Job: carry a toy dinosaur's arm so that it can be turned by hand but not pulled out. The same piece is used left and right, 600,000 a year.

All positions are along the shoulder's axis, from the toy's mid-plane outward:
- 10 mm: outer wall of the gearbox
- 13.7 to 15.2: a rib of the body with a 6.2 mm hole. The body's two shells each form half of it and close round the peg.
- 15.2 to 17.2: a squeezed foam washer with a 6 mm hole
- from 17.2: the arm, of PVC. Its hub is 9.4 mm across, and a socket in it may go in to 27 mm.

The arm must turn with the peg, against up to 30 mN m of friction. A child may pull with 90 N. No grease reaches it.

Since the shells close round it, the peg can have a collar larger than its hole, and needs no clip or screw. I mould it in ABS, which solvent cement joins to the PVC arm.

The collar is 9 mm across and 1.5 mm thick, 0.1 mm behind the rib. It overlaps the hole by 1.4 mm all round. A 90 N pull spreads over 33 mm², which is 2.7 MPa.

The bearing is 6 mm across, for 0.2 mm of play, and runs on through the foam. From 17.2 to 22.5 mm the peg has two flats, 4.2 mm apart, so the arm's turning force does not rest on cement alone. Its end is chamfered to find the socket.

A 2 mm hole from the collar's side leaves the bearing walls of about 2 mm, so that it does not sink as it cools. The hole stops 1.2 mm short of the end, and no cement can run through.

CAD program (CadQuery, mm):

```python
"""Shoulder peg."""

import math
import cadquery as cq

LEAD = 0.4  # lead-in chamfers
SHOULDER_SPAN = (17.2, 31)
JOURNAL, KEY_FLATS = 6, 4.2
PEG_FLANGE, PEG_FLANGE_R, PEG_END = (12.1, 13.6), 4.5, 22.5


def cross(root, tip, d, draft=0):
    """A post along y."""
    grow = (tip - root) * math.tan(math.radians(draft))
    return (
        cq.Workplane("XY")
        .polyline([(0, root), (d / 2 + grow, root), (d / 2, tip), (0, tip)])
        .close()
        .revolve(360, (0, 0, 0), (0, 1, 0))
    )


def key(root, tip, draft=0.5, lead=LEAD):
    """The spigot with two flats that carries an arm, along y."""
    grow = (tip - root) * math.tan(math.radians(draft))
    half = KEY_FLATS / 2
    flats = (
        cq.Workplane("YZ")
        .polyline([(root, -half - grow), (tip, -half), (tip, half), (root, half + grow)])
        .close()
        .extrude(5, both=True)
    )
    return cross(root, tip, JOURNAL - 0.2, draft).faces(">Y").edges().chamfer(lead).intersect(flats)


peg = (
    cross(*PEG_FLANGE, 2 * PEG_FLANGE_R)
    .union(cross(PEG_FLANGE[1], SHOULDER_SPAN[0], JOURNAL))
    .union(key(SHOULDER_SPAN[0], PEG_END))
    .cut(cross(PEG_FLANGE[0] - 1, PEG_END - 1.2, 2, 0.5))
)

result = peg
```
